On each side of a spraying drone, one member ties the front leg to the rear one and carries part of the tank. Take its middle as the datum, with y along it, x along the end bolts, and z upwards and square to both.

- The legs' axes cross it at y = ±225.4 mm. Each leg is 30 mm thick and stands at 71° to it.
- Clamps on the legs hold it in 20 mm bores that reach to 52 mm from the leg's axis. An M4 bolt crosses each along x, 40 mm from that axis.
- A tank support, 56 mm long with a 20.4 mm bore, sits at the middle. A 3.5 mm tapping screw holds it from below, 7.2° from -z towards +x.
- The support presses down with 300 N in a hard landing.
- Exposed to chemicals and mud.
- Two per drone, 6,000 a year.

The bores call for a 20 mm round. I take 6061-T6 tube with a 2 mm wall, sawn, drilled in a jig and anodised.

As a beam on its end bolts, 371 mm apart, it bends with 300 × 371 / 4 = 28 N m in the middle. The screw's pilot hole is also there, on the stretched side. Allowing for the metal it removes, the stress is about 70 MPa, well under the yield strength of about 240 MPa.

The tube is 409 mm long, so each end stops 21 mm from the leg's axis. The slanting leg reaches 19.3 mm along the brace at its edge, which leaves 1.7 mm with a plain square cut. That puts 31 mm of tube in each clamp.

The end holes are 4.5 mm for M4 bolts. The pilot is 2.8 mm and goes through the lower wall only, so the screw cuts its own thread.

The part in CadQuery (millimetres):

```python
"""Brace."""

from math import cos, degrees, radians, sin
import cadquery as cq

BOTH = (1, -1)
CLEAR = {3: 3.4, 4: 4.5, 5: 5.5, 6: 6.6}  # ISO 273 medium
TAPPING_PILOT = 2.8
BAR = 40
BAR_Y = 150
BAR_Z = 392
LEG_TOP, LEG_LEAN, LEG_TURN = (90, BAR_Y, BAR_Z - BAR / 2), 26.5, 47
TEE = 231
TEE_BRANCH = 40
BRACE_D = 20
BRACE_WALL = 2
BRACE_END = 21
SLOPE = 26
Z = cq.Vector(0, 0, 1)


def polar(r, angle):
    return r * cos(radians(angle)), r * sin(radians(angle))


LEG_UP = cq.Vector(*polar(-sin(radians(LEG_LEAN)), LEG_TURN), cos(radians(LEG_LEAN)))  # of the front right leg
KNEE = cq.Vector(*LEG_TOP) - LEG_UP * TEE
BRACE_HALF = KNEE.y - BRACE_END
BRACE_ROLL = degrees(cq.Vector(LEG_UP.x, 0, LEG_UP.z).getAngle(Z))
PILOT_ANGLE = radians(BRACE_ROLL - SLOPE)
PILOT_ALONG = cq.Vector(sin(PILOT_ANGLE), 0, cos(PILOT_ANGLE))

clearance_holes = (
    cq.Workplane("YZ")
    .pushPoints([(s * (KNEE.y - TEE_BRANCH), 0) for s in BOTH])
    .circle(CLEAR[4] / 2)
    .extrude(BRACE_D, both=True)
)
pilot_hole = (
    cq.Workplane(cq.Plane(PILOT_ALONG * (-BRACE_D / 2), (0, 1, 0), PILOT_ALONG))
    .circle(TAPPING_PILOT / 2)
    .extrude(BRACE_WALL + 0.5)
)

brace = (
    cq.Workplane("XZ")
    .circle(BRACE_D / 2)
    .circle(BRACE_D / 2 - BRACE_WALL)
    .extrude(BRACE_HALF, both=True)
    .cut(clearance_holes)
    .cut(pilot_hole)
)

result = brace
```
